A furnace door rises 155 mm on two pairs of parallel arms and must stay upright. Please design the upper arm; the same piece goes on the left and the right, 3,000 a year.

Take the fixed pivot on the casing wall as datum. With the door shut, the door's pivot lies 121.4 mm forward and 88.2 mm below. The arm swings from there, 36° below level, to 26.5° above. The lower arm is 20 mm wide, has the same pivot distance and turns 50 mm below. Behind its pivot it carries a cam in the same plane, 8 mm wide, curved about that pivot at a mean radius of 51 mm. With the door shut, the centre of the cam's round upper end stands 68° above level, to the rear; it sinks as the door rises.

Both pivots are bronze journals of 7.95 mm. Wall and door side lie in one plane. A wave washer takes 0.7 mm between that plane and the arm, and a nut head takes 2.3 mm outside it. The housing's front posts start 7.5 mm out from the plane, and the arm passes inside them.

An upward pull of 25 N on the handle, 66 mm in front of the door's pivots, loads one arm lengthways with about 25 x 66 / 40.5 = 41 N. It works warm and dry.

Equal arms keep the door upright, so the pivot distance must match the lower arm: √(121.4² + 88.2²) = 150 mm. It gives the rise of 150 x (sin 36° + sin 26.5°) = 155 mm.

The arm is mainly pushed and pulled along its length, so a flat blank will do. I cut it by laser from 3 mm stainless 304, with no bends, and it fits either side.

The posts limit the thickness. Washer, arm and nut head add up to 0.7 + 3 + 2.3 = 6 mm, which leaves 1.5 mm to pass them. At 20 mm wide with round ends, the arm has 6 mm of metal around each hole. Shut, the two arms' centrelines are 50 x cos 36° = 40.5 mm apart, so about 20 mm stays free between them ahead of the pivots. Behind, the lower arm's cam comes closest when shut: its end is centred 51 x cos 68° = 19.1 mm behind the upper pivot and 50 - 51 x sin 68° = 2.7 mm below it, so 19.3 mm away. That leaves 19.3 - 10 - 4 = 5.3 mm to the arm's round end. Beside a hole, 41 N gives 41 / (12 x 3) = 1.1 MPa.

The pivot holes are cut undersize and reamed to 8 mm. A cut edge alone would be too rough and uneven for 0.05 mm of play on the journal.

The model, in FreeCAD:

```python
"""Link."""

import FreeCAD as App
import Part
from FreeCAD import Vector

LINK_L = 150
LINK_W = 20
LINK_T = 3
JOURNAL = 8


def holes(shape, places, d, depth=10):
    return shape.cut([Part.makeCylinder(d / 2, depth, Vector(x, y, -depth / 2)) for x, y in places])


r = LINK_W / 2
outline = Part.Wire([
    Part.LineSegment(Vector(0, -r, 0), Vector(LINK_L, -r, 0)).toShape(),
    Part.Arc(Vector(LINK_L, -r, 0), Vector(LINK_L + r, 0, 0), Vector(LINK_L, r, 0)).toShape(),
    Part.LineSegment(Vector(LINK_L, r, 0), Vector(0, r, 0)).toShape(),
    Part.Arc(Vector(0, r, 0), Vector(-r, 0, 0), Vector(0, -r, 0)).toShape(),
])
link = Part.Face(outline).extrude(Vector(0, 0, LINK_T))
link = holes(link, [(0, 0), (LINK_L, 0)], JOURNAL)

result = link
Part.show(result)
```
